Where a flat lead leaves a servo's case, it needs a guard against dust, sharp edges and tight bends. The lead has three cores side by side, each 1.4 mm across. Its centre lies 2 mm from the case's joint face. The wall is 1.2 mm thick, with a notch 5.1 mm wide and 3.2 mm deep, open at the joint face and flared to 5.8 mm there. Inside, two ribs 6.8 mm apart stand beside the lead. The cover with the notch is pushed on last, over the guard, and must not catch on it. A pull on the lead must not reach the solder joints. Output is 50,000 servos a year.

A soft plug with a groove seals the notch and can't be pulled out through it. TPE is soft enough to squeeze, and injection moulding forms it with a side core for the lead.

The neck is 5.4 x 3.5 mm, 0.3 mm more than the notch each way, so closing the cover presses it onto the lead. The groove is 1.3 mm long for the 1.2 mm wall. Inside, a 7 mm wide flange grips lightly between the ribs and takes the pull on the glued lead. Outside, a 6 x 4 mm collar covers the notch.

From the collar a nose tapers to 5.4 x 2.8 mm, 5 mm from the wall, so the lead bends gradually. Its slot, 4.2 x 1.4 mm, follows the three cores.

The cover arrives from one side, so flange and collar are cut to slopes there, which lead its wall into the groove.

The part in CadQuery (millimetres):

```python
"""Grommet. The lead runs along z; z = 0 is the outside of the wall, and +y faces the seam."""

import cadquery as cq

WALL = 1.2
RELIEF_DEPTH = 0.2
WIRE_D = 1.4
GROMMET_WIDTH, GROMMET_HEIGHT, GROMMET_COLLAR, GROMMET_REACH = 6, 4, 1.2, 5
GROMMET_ROOT, GROMMET_TIP, GROMMET_R = (5.7, 3.7), (5.4, 2.8), 0.4
GROMMET_FLANGE, GROMMET_NECK, GROMMET_GROOVE, NOTCH_FLARE = (7, 5.6), (5.4, 3.5), WALL + 0.1, 0.35


def rounded(width, height):
    return cq.Sketch().rect(width, height).vertices().fillet(GROMMET_R)


groove_floor, flange_edge = GROMMET_HEIGHT / 2 - GROMMET_NECK[1], -GROMMET_FLANGE[1] / 2
collar = cq.Workplane("XY").placeSketch(rounded(GROMMET_WIDTH, GROMMET_HEIGHT)).extrude(GROMMET_COLLAR)
neck = (
    cq.Workplane("XY", origin=(0, (GROMMET_HEIGHT - GROMMET_NECK[1]) / 2, 0))
    .rect(*GROMMET_NECK)
    .extrude(-GROMMET_GROOVE)
)
flange = (
    cq.Workplane("XY", origin=(0, 0, -GROMMET_GROOVE))
    .placeSketch(rounded(*GROMMET_FLANGE))
    .extrude(-GROMMET_COLLAR)
)
boot = (
    cq.Workplane("XY", origin=(0, 0, GROMMET_COLLAR))
    .placeSketch(
        rounded(*GROMMET_ROOT),
        rounded(*GROMMET_TIP).moved(cq.Location((0, 0, GROMMET_REACH - GROMMET_COLLAR))),
    )
    .loft()
)

# Lead-in for the rear cover's wall, on flange and collar
lead_in = (
    cq.Workplane("YZ")
    .polyline([
        (groove_floor - RELIEF_DEPTH, 0),
        (flange_edge, -flange_edge + groove_floor - RELIEF_DEPTH),
        (flange_edge, -GROMMET_GROOVE - NOTCH_FLARE),
        (groove_floor - RELIEF_DEPTH, -GROMMET_GROOVE),
    ])
    .close()
    .extrude(GROMMET_FLANGE[0], both=True)
)
slot = (
    cq.Workplane("XY", origin=(0, 0, -GROMMET_GROOVE - GROMMET_COLLAR))
    .slot2D(3 * WIRE_D, WIRE_D)
    .extrude(GROMMET_GROOVE + GROMMET_COLLAR + GROMMET_REACH)
)

result = collar.union(neck).union(flange).union(boot).cut(lead_in).cut(slot)
```
